Two wheels sit at the ends of a drive axle in each foot of a small walking robot, four per toy and 240,000 a year. Please design the wheel that carries the tyre.

The tyre is TPE, 28 mm outside and 3.6 mm wide. Its bore is 23.4 mm unstretched, with a shallow groove 0.5 mm deep round the middle. It must not creep off when the robot turns on the spot. The axle is 2 mm steel, knurled at its ends. The gearbox's bearing is acetal and ends 0.15 mm from one wheel's inner face, and that face may rub it. The opening in the sole is 5.2 mm wide.

The robot weighs 650 g and can stand on one wheel for a moment. If a child holds a wheel, the drive puts up to 0.12 N·m into it.

The tyre needs tension to stay on. On a rim of 24 mm it is stretched by about 2.5%, and a bead 0.5 mm high round the middle of the rim sits in its groove, which stops it from walking off sideways.

The rim is as wide as the tyre, 3.6 mm, and so has 0.8 mm on each side in the sole's opening.

The wheel is acetal, like the gearbox's bearing. Dry, that pair squeaks and wears quickly, so the bearing's end needs a touch of grease that suits acetal, kept off the tyre. The bore is 0.03 mm under the axle's diameter and is pressed over the knurl, which carries the torque; a plain press fit would loosen as the acetal creeps. Small chamfers at the bore start it on the axle.

Between a hub of about 5 mm and a rim 1.6 mm thick there is only a 1.6 mm web. The even sections keep the wheel round as it cools. It is the same on both faces, parts along its middle and fits at either end.

The model, in build123d:

```python
"""Wheel."""

import math
from build123d import *

PIN = 2
PRESS = 0.03
WHEEL_D = 24
WHEEL_WIDTH = 3.6
TYRE_BEAD = 0.5


def spot(axis, u, v, w):
    """The point (u, v) of an outline that lies at w along the axis."""
    return Vector(*{"x": (w, u, v), "y": (u, w, v), "z": (u, v, w)}[axis])


def corners(points):
    return [(Vector(p[0], p[1]), p[2] if len(p) > 2 else 0) for p in points]


def across(half):
    """An outline that is symmetric about v = 0, from one of its halves."""
    return [*half, *[(p[0], -p[1], *p[2:]) for p in half[::-1] if p[1]]]


def outline(axis, points, w):
    """Lines and corner arcs; an arc that would overrun its edge is made smaller."""
    c, n = corners(points), len(points)
    sides = [c[(k + 1) % n][0] - c[k][0] for k in range(n)]
    halves = [math.radians(sides[k - 1].get_angle(sides[k])) / 2 for k in range(n)]
    runs = [c[k][1] * math.tan(halves[k]) for k in range(n)]
    room = [min(1, 0.96 * sides[k].length / (runs[k] + runs[(k + 1) % n] + 1e-9)) for k in range(n)]
    place, arcs = lambda p: spot(axis, p.X, p.Y, w), []
    for k, (p, _) in enumerate(c):
        run, a, b = runs[k] * min(room[k - 1], room[k]), sides[k - 1].normalized(), sides[k].normalized()
        bulge = (b - a).normalized() * run * math.tan(halves[k] / 2) if run > 1e-6 else Vector()
        arcs.append([place(q) for q in (p - a * run, p + bulge, p + b * run)])
    edges = []
    for arc, following in zip(arcs, arcs[1:] + arcs[:1]):
        if (arc[0] - arc[2]).length > 1e-6:
            edges.append(Edge.make_three_point_arc(*arc))
        edges.append(Edge.make_line(arc[2], following[0]))
    return Wire(edges)


def turned(axis, profile, at=(0, 0)):
    """A revolve of (radius, w) corners about the axis."""
    plane = Plane(spot(axis, at[0], at[1], 0), x_dir=spot(axis, 0.6, 0.8, 0), z_dir=spot(axis, 0, 0, 1))
    return Solid.revolve(plane * Face(outline("y", profile, 0)), 360, Axis(plane.origin, plane.z_dir))


bore, rim, half = (PIN - PRESS) / 2, WHEEL_D / 2, WHEEL_WIDTH / 2
with BuildPart() as part:
    add(turned("y", across([(bore, half - 0.3), (bore + 0.3, half), (2.6, half), (2.7, 0.8), (rim - 1.7, 0.8), (rim - 1.6, half), (rim - 0.3, half), (rim, half - 0.3),
                            (rim, 0.8), (rim + TYRE_BEAD, 0.3)])))

result = part.part
```
